An air cylinder lies along the top of a robot's nose bar and pushes a slide sideways. This part anchors its rear eye and lets it swing slightly. Datum: the pin's axis, level and square to the bar, 23 mm above the bar's top.
- Eye: 16 mm wide, 12 mm radius, for a 10 mm pin.
- The cylinder's round end cap, 37 mm across, begins 12 mm in front of the pin.
- Bar: 38.1 mm wide, with a T-slot along its middle for M6 nuts. It ends 37.5 mm behind the pin.
- Thrust 330 N out, 283 N back.
- One needed.

The eye needs a cheek on each side, so I mill a U from a block of 6061, 30 mm wide. The slot is 16.2 mm, which leaves 6.9 mm cheeks. Pin pressure is only 330 / (2 x 6.9 x 10) = 2.4 MPa; stiffness and room for the hole matter more.

In front, the block stops 11 mm from the pin, 1 mm short of the end cap. Behind, it runs 26 mm, which makes room for two M6 screws 18 mm apart in line with the slot. The thrust tips the block with 330 x 0.023 = 7.6 N m, and the farther screw answers with about 250 N.

One screw comes under the eye, so both are countersunk into the 9 mm floor, and the eye swings 2 mm above them. The side view and pin hole are milled first, then the slot from above.

The model, in build123d:

```python
"""Cylinder fork. The origin lies on the bar's top, straight below the middle of the pin; z is up, and +y runs toward the cylinder's end cap."""

import math
from build123d import *

NEAR, FAR = -1, 1
SIDES = (NEAR, FAR)
UP = (Align.CENTER, Align.CENTER, Align.MIN)
CUT = Mode.SUBTRACT
CLEAR = {3: 3.4, 4: 4.5, 5: 5.5, 6: 6.6, 8: 9, 10: 11}  # ISO 273 clearance holes
SINK = 2.28  # countersinks for ISO 10642, in screw diameters
LEAD_IN = 0.5
TRACK_ROUND = 1143
TRACK_T = 13
TRACK_LUGS = 21
CORD_DEEP = 2  # like the other sizes of the robot's tracks and wheels here, it only serves to find the height of the bar's top
CLEAT_H = 10
LUG_PITCH = TRACK_ROUND / TRACK_LUGS
FINGERS = 12
PITCH_R = FINGERS * LUG_PITCH / (2 * math.pi)
WHEEL_R = PITCH_R - CORD_DEEP
AXLE_Z = WHEEL_R + TRACK_T + CLEAT_H
RAIL = 38.1
RAIL_TOP = AXLE_Z + RAIL / 2
CYLINDER_Y = -362
CYLINDER_Z = 167
EYE_R = 12
EYE_W = 16
PIN_D = 10
FORK_W, FORK_FLOOR, FORK_ROUND, FORK_SCREWS, FORK_BACK, FORK_FRONT = 30, 9, 8, 18, 26, 11
FORK_SCREWS_Y = [CYLINDER_Y + (FORK_FRONT - FORK_BACK + s * FORK_SCREWS) / 2 for s in SIDES]


def lead_in(d):
    """The room of a chamfer at the mouth of a bore that lies below the origin."""
    return Solid.make_cone(d / 2, d / 2 + LEAD_IN, LEAD_IN, Plane.XY.offset(-LEAD_IN))


def ends(low, high):
    return Pos(0, 0, high), Pos(0, 0, low) * Rot(180, 0, 0)


PIN_Z, FORK_GAP = CYLINDER_Z - RAIL_TOP, EYE_W + 0.2

with BuildPart() as fork:
    with Locations((0, (FORK_FRONT - FORK_BACK) / 2)):
        Box(FORK_W, FORK_BACK + FORK_FRONT, PIN_Z + EYE_R, align=UP)
    fillet(edges().group_by(Axis.Z)[-1].filter_by(Axis.X), FORK_ROUND)
    with Locations((0, 0, FORK_FLOOR)):
        Box(FORK_GAP, 2 * FORK_BACK, 2 * PIN_Z, align=UP, mode=CUT)
    with Locations([(0, y - CYLINDER_Y, FORK_FLOOR) for y in FORK_SCREWS_Y]):
        CounterSinkHole(CLEAR[6] / 2, SINK * 6 / 2, depth=FORK_FLOOR + 1, counter_sink_angle=90)
    with Locations(Pos(0, 0, PIN_Z) * Rot(0, 90, 0)):
        Hole(PIN_D / 2)
        with Locations(*ends(-FORK_W / 2, FORK_W / 2)):
            add(lead_in(PIN_D), mode=CUT)

result = fork.part
```
